Design the piece that joins a small servo motor to its gearbox and holds the front end of the rotor. z = 0 is the gearbox's rear face.

Gearbox side: 55 mm square flange, 51 mm bore 5 mm deep, four M4 screws on a 63 mm circle (diagonals) that arrive from the front and reach 7 mm past the face. A 40 mm carrier turns right up to z = 0. Oil must stay on that side; the shaft is 12 mm there, for a 12 x 22 x 7 seal.

Motor side: 73 mm square stator housing starting at z = 29, its corners bevelled by 7.5 mm, with a 64 mm bore. Four M5 tie bolts on a 56 mm square reach 7.5 mm into your part. Winding jumpers come forward to z = 33, about 20 to 26 mm from the axis.

The rotor's 6002 bearing (32 x 9) sits at z = 17 to 26 and slides against a wave spring 1.6 mm high. The motor behind your part weighs 2.3 kg. It's a washdown area. 1,500 a year.

The part steps from a 55 mm flange to a 73 mm plate, with hollows from both ends. That suits a gravity die casting in A356, which is light and carries heat; the die parts through the axis, with a slide at each end. Machining it from solid would waste most of the block.

A conical waist joins the 7 mm flange to the 11 mm plate. Cored troughs round the seal's hub and the bearing's hub bring those walls down to 3 to 4 mm. The ring between the troughs stays up to 13 mm thick, so the rear slide must chill it, or it may shrink porous beside the bearing's seat. The bearing's hub ends at z = 28, so the jumpers stay clear.

Both spigots are turned 0.02 mm under their bores, because they centre the rotor and its pinion, and each has an O-ring groove. A 43 mm recess, which ends 2 mm behind the joint, clears the carrier. The bearing's seat has a step in front for the spring.

The M5 threads run right through the plate, and the bolts use 7.5 mm of them, 1.5 diameters of hold in aluminium.

The part in FreeCAD (millimetres):

```python
"""Front shield."""

import math
import FreeCAD as App
import Part
from FreeCAD import Vector

DRAFT = 1  # degrees, outside of castings
POCKET_DRAFT = 2
LEAD = 0.5  # lead-in chamfers
EDGE = 0.3  # broken edges
GEAR_SLIP = 0.02
SPIGOT_L = 4.8
O_GROOVE_W = 2
O_GROOVE_DEPTH = 1.2
O_GROOVE_AT = 1.5
BALL_6002 = (15, 32, 9, 20.4)
INPUT_SEAL = (12, 22, 7)
WAVE_ID = 26.4
WAVE_HIGH = 1.6
CORNER_R = 2
JOINT_SQUARE = 56  # tie bolts of the motor
MOTOR_FLANGE = 55
MOTOR_FLANGE_CORNER = 2.5
MOTOR_CIRCLE = 63
IN_REGISTER_D = 51
MOTOR, MOTOR_CORNER = 73, 7.5
SHIELD_L, SHIELD_FLANGE_T, PLATE_AT = 29, 7, 18
NECK_D, NECK_RIM_D, NECK_RIM_L = 49, 58, 2
SHIELD_RECESS_D, SHIELD_RECESS_AT, SEAL_AT, SHAFT_HOLE = 43, 2, 4, 16
FRONT_MOTOR_BEARING_AT, SHIELD_HUB_D, SHIELD_HUB_END = 17, 40, 28
SEAL_TROUGH, BEARING_TROUGH = (29, 39, 11), (SHIELD_HUB_D, 56, 24)  # cored hollows: inner and outer diameter, floor
TUBE_FRONT_BORE = 64
ROOM_R = 1.5
SHIELD_FRONT_SPIGOT = (-SPIGOT_L, [(IN_REGISTER_D - GEAR_SLIP, 0, LEAD)])
SHIELD_REAR_SPIGOT = (SHIELD_L, [(TUBE_FRONT_BORE - GEAR_SLIP, SHIELD_L + SPIGOT_L, 0, LEAD)])
SHIELD_BORE = (-SPIGOT_L, [
    (SHIELD_RECESS_D, SHIELD_RECESS_AT, EDGE), (INPUT_SEAL[1], SEAL_AT + INPUT_SEAL[2], LEAD), (SHAFT_HOLE, FRONT_MOTOR_BEARING_AT - WAVE_HIGH - 1, EDGE, EDGE),
    (WAVE_ID - 1.4, FRONT_MOTOR_BEARING_AT - WAVE_HIGH), (BALL_6002[1], SHIELD_HUB_END, 0, LEAD)])


def tan(degrees):
    return math.tan(math.radians(degrees))


def polar(radius, degrees):
    return radius * math.cos(math.radians(degrees)), radius * math.sin(math.radians(degrees))


def corners(x, y=None):
    return [(a * x, b * (y or x)) for a, b in ((1, 1), (-1, 1), (-1, -1), (1, -1))]


DIAGONALS = (45, 135, 225, 315)
JOINT_HOLES = corners(JOINT_SQUARE / 2)
MOTOR_HOLES = [polar(MOTOR_CIRCLE / 2, a) for a in DIAGONALS]


def stepped(outline, inside=False):
    """The (radius, z) corners of a turned outline."""
    z, steps = outline
    points, way = [], 1 if inside else -1
    for d, to, *leads in steps:
        first, last = (*leads, 0, 0)[:2]
        for point in ((d / 2 + way * first, z), (d / 2, z + first), (d / 2, to - last), (d / 2 + way * last, to)):
            if not points or math.dist(point, points[-1]) > 1e-6:
                points.append(point)
        z = to
    return points


def section(*points):
    """A closed half section, to be revolved about z."""
    corner_points = [Vector(r, 0, z) for r, z in points]
    return Part.Face(Part.makePolygon(corner_points + corner_points[:1]))


def revolve(face):
    return face.revolve(Vector(0, 0, 0), Vector(0, 0, 1), 360)


def outside(outline):
    points = stepped(outline)
    return section((0, points[0][1]), *points, (0, points[-1][1]))


def inside(outline):
    points = stepped(outline, inside=True)
    return section((0, points[0][1]), *points, (0, points[-1][1]))


def groove(floor, mouth, start, end):
    mouth += math.copysign(0.1, mouth - floor)
    return section((floor / 2, start), (mouth / 2, start), (mouth / 2, end), (floor / 2, end))


def o_groove(bore, face, way):
    """The O-ring groove of a spigot that stands out from a joint face, toward way."""
    return (bore - 2 * O_GROOVE_DEPTH, bore, *sorted((face + way * O_GROOVE_AT, face + way * (O_GROOVE_AT + O_GROOVE_W))))


def square(width, corner, z, height, draft=DRAFT):
    """A square block with bevelled corners; its sides lean in from the parting at y = 0."""
    half = width / 2
    side = half - (half - corner) * tan(draft)
    upper = [(side, half - corner), (side - corner, half), (corner - side, half), (-side, half - corner)]
    outline = [(half, 0), *upper, (-half, 0), *[(-x, -y) for x, y in upper]]
    points = [Vector(x, y, z) for x, y in outline]
    block = Part.Face(Part.makePolygon(points + points[:1])).extrude(Vector(0, 0, height))
    uprights = [e for e in block.Edges if e.BoundBox.ZLength > 1 and abs(e.CenterOfMass.y) > 1]
    return block.makeFillet(CORNER_R, uprights)


def wedge(start, end, reach, draft=DRAFT):
    """A slab from z = start to end at y = +-reach, thicker toward the parting."""
    swell = reach * tan(draft)
    outline = [(0, start - swell), (2 * reach, start + swell), (2 * reach, end - swell), (0, end + swell), (-2 * reach, end - swell), (-2 * reach, start + swell)]
    points = [Vector(-2 * reach, y, z) for y, z in outline]
    return Part.Face(Part.makePolygon(points + points[:1])).extrude(Vector(4 * reach, 0, 0))


def shield_body(start, end):
    """The front shield as cast: flange, conical waist and plate."""
    rim = PLATE_AT - NECK_RIM_L
    neck = revolve(section((0, start + 2), (NECK_D / 2, start + 2), (NECK_D / 2, SHIELD_FLANGE_T + 2), (NECK_RIM_D / 2, rim), (NECK_RIM_D / 2, PLATE_AT + 2), (0, PLATE_AT + 2)))
    flange = square(MOTOR_FLANGE, MOTOR_FLANGE_CORNER, start, PLATE_AT / 2 - start)
    flange = flange.common(wedge(start - 5, SHIELD_FLANGE_T, MOTOR_FLANGE / 2))
    plate = square(MOTOR, MOTOR_CORNER, PLATE_AT - 2, end - PLATE_AT + 2)
    plate = plate.common(wedge(PLATE_AT + 0.3, end + 5, MOTOR / 2))
    return neck.multiFuse([flange, plate]).removeSplitter()


def trough(inner, outer, floor, end):
    """A cored hollow round a hub, open at z = end."""
    lean = abs(end - floor) * tan(POCKET_DRAFT)
    hollow = revolve(section((inner / 2, floor), (outer / 2, floor), (outer / 2 + lean, end), (inner / 2 - lean, end)))
    floor_edges = [e for e in hollow.Edges if isinstance(e.Curve, Part.Circle) and abs(e.Curve.Center.z - floor) < 0.1]
    return hollow.makeFillet(ROOM_R, floor_edges)


end = SHIELD_L + SPIGOT_L
shield = shield_body(0, SHIELD_L)
shield = shield.multiFuse([revolve(outside(SHIELD_FRONT_SPIGOT)), revolve(outside(SHIELD_REAR_SPIGOT))]).removeSplitter()
cuts = [
    revolve(groove(*o_groove(IN_REGISTER_D, 0, -1))),
    revolve(groove(*o_groove(TUBE_FRONT_BORE, SHIELD_L, 1))),
    trough(*SEAL_TROUGH, 0),
    trough(*BEARING_TROUGH, end),
    revolve(inside((SHIELD_HUB_END, [(SHIELD_HUB_D + 2, end)]))),
    revolve(inside(SHIELD_BORE)),
]
for x, y in MOTOR_HOLES:
    cuts.append(Part.makeCylinder(4 / 2, SHIELD_FLANGE_T + 1, Vector(x, y, 0)))
for x, y in JOINT_HOLES:
    cuts.append(Part.makeCylinder(5 / 2, SHIELD_L - PLATE_AT + 1, Vector(x, y, PLATE_AT - 1)))
for tool in cuts:
    shield = shield.cut(tool)

result = shield.removeSplitter()
Part.show(result)
```
